This tray catches drips under a coffee machine's spout, carries the grounds bin, and is pulled out by hand every day. Depth is from the machine's rear, height from the worktop, x from the centreline.

It slides on a floor at height 6.5 between guides at x ±126.3, to a stop at depth 215. The housing's front is at depth 400. Ahead of it lies a cup grid, 246 x 96 mm with 3.2 mm edges, top at height 39, under 15 N of cups. The bin, 246 mm wide at its foot, is L-shaped: it reaches from depth 232 to 400, but where x is over -33 it starts only at 335. It weighs up to 2 kg and must stand dry at height 29.

A sensor behind the tray reads water through it at x -50, height 26; hold 1 L by then. Another looks for a 6 x 3 mm magnet at x -20, depth 222, height 24. A 12 x 3 mm magnet at x 40, height 24, depth 214.7 awaits a partner to hold the tray home. 20,000 a year.

One litre below height 26 sets the size. A tray 252 x 285 mm with 2.5 mm walls has about 690 cm² inside, and 17 mm of depth gives 1.1 L after the ribs. ABS is moulded in one piece, with a plain back wall for the sensor.

Four long ribs reach height 29 and hold the bin above the water. Taller ribs behind and in front keep it in place, and the front ones carry the grid's edges at 35.8.

The tray overhangs the housing by 100 mm, so a skid below it ends 0.3 mm above the worktop and takes the cups' weight before the tray can tip. Both magnets are glued into pockets open from below, so they stay dry and cannot drop out. The catch pair keeps a 2 mm gap, which holds the tray home yet lets go by hand. An 80 mm wide grip with a turned-down lip stands 16 mm out in front.

CAD program (FreeCAD, mm):

```python
"""Drip tray."""

import math

import FreeCAD as App
import Part
from FreeCAD import Vector

WALL, DRAFT, PLAY = 2.5, 0.6, 0.3
FRONT, TRAY_FRONT = 400, 500  # depth
FOOT = 4
RIM = 39
FLOOR = FOOT + WALL
CATCH = (12, 3)
TRAY_HALF = 126
TRAY_BACK = 215
GRID_T = 0.8
MAGNET_AT = (-20, 222)
MAGNET_Z = 24
BIN_FLOOR = 29
TRAY_CATCH = 40
CATCH_GAP = 2


def inset(z):
    """How much each side narrows from z[0] to z[1], if that is over 3 long."""
    length = abs(z[1] - z[0])
    return length * math.tan(math.radians(DRAFT)) if length > 3.01 else 0


def oblong(x, y, z, r=0):
    if not r:
        corners = [(x[0], y[0]), (x[1], y[0]), (x[1], y[1]), (x[0], y[1]), (x[0], y[0])]
        return Part.makePolygon([Vector(*corner, z) for corner in corners])
    centres = [
        (x[1] - r, y[1] - r),
        (x[0] + r, y[1] - r),
        (x[0] + r, y[0] + r),
        (x[1] - r, y[0] + r),
    ]
    arcs = [
        Part.makeCircle(r, Vector(*centre, z), Vector(0, 0, 1), 90 * i, 90 * (i + 1))
        for i, centre in enumerate(centres)
    ]
    edges = []
    for arc, following in zip(arcs, arcs[1:] + arcs[:1]):
        edges += [arc, Part.makeLine(arc.Vertexes[-1].Point, following.Vertexes[0].Point)]
    return Part.Wire(edges)


def span(size, centre=0):
    return centre - size / 2, centre + size / 2


def pad(x, y, z, r=0):
    d = inset(z)
    start = oblong(x, y, z[0], r)
    end = oblong((x[0] + d, x[1] - d), (y[0] + d, y[1] - d), z[1], r - d if r else 0)
    return Part.makeLoft([start, end], True, True)


def post(point, d, z):
    return Part.makeCone(d / 2, d / 2 - inset(z), z[1] - z[0], Vector(*point, z[0]))


tray = pad(span(2 * TRAY_HALF), (TRAY_BACK, TRAY_FRONT), (RIM, FLOOR), 8)
tray = tray.cut(
    pad(span(2 * TRAY_HALF - 5), (TRAY_BACK + WALL, TRAY_FRONT - WALL), (RIM, FLOOR + WALL), 5.5)
)

for x in (-108, -44, 36, 108):  # ribs carry the grid, and the bin above the water
    tray = tray.fuse(pad(span(1.9, x), (TRAY_BACK + 14, FRONT + 1), (FLOOR + WALL, BIN_FLOOR)))
    for y in ((TRAY_BACK + 11, TRAY_BACK + 17.5), (FRONT - 0.6, TRAY_FRONT - 1)):
        tray = tray.fuse(pad(span(2, x), y, (FLOOR + WALL, RIM - 4 * GRID_T)))

tray = tray.fuse(pad(span(80), (TRAY_FRONT - 1, TRAY_FRONT + 16), (RIM, RIM - WALL)))  # grip
tray = tray.fuse(pad(span(80), (TRAY_FRONT + 14, TRAY_FRONT + 16), (RIM - WALL, RIM - 12)))

pocket = TRAY_BACK - PLAY + CATCH_GAP
tray = tray.fuse(
    pad(
        span(CATCH[0] + 5, TRAY_CATCH),
        (TRAY_BACK + 1, pocket + CATCH[1] + WALL),
        (FLOOR + WALL, MAGNET_Z + CATCH[0] / 2 + 2),
    )
)
tray = tray.cut(
    pad(
        span(CATCH[0] + 0.7, TRAY_CATCH),
        (pocket - 0.25, pocket + CATCH[1] + 0.25),
        (FLOOR, MAGNET_Z + CATCH[0] / 2),
    )
)

tray = tray.fuse(pad(span(2 * TRAY_HALF - 40), span(2, TRAY_FRONT - 15), (FLOOR, PLAY)))  # skid under the cups
tray = tray.fuse(post(MAGNET_AT, 11, (FLOOR + WALL, MAGNET_Z + 4)))  # keeps the magnet dry
tray = tray.cut(post(MAGNET_AT, 6.5, (FLOOR, MAGNET_Z + 1.5)))

result = tray.removeSplitter()
Part.show(result)
```
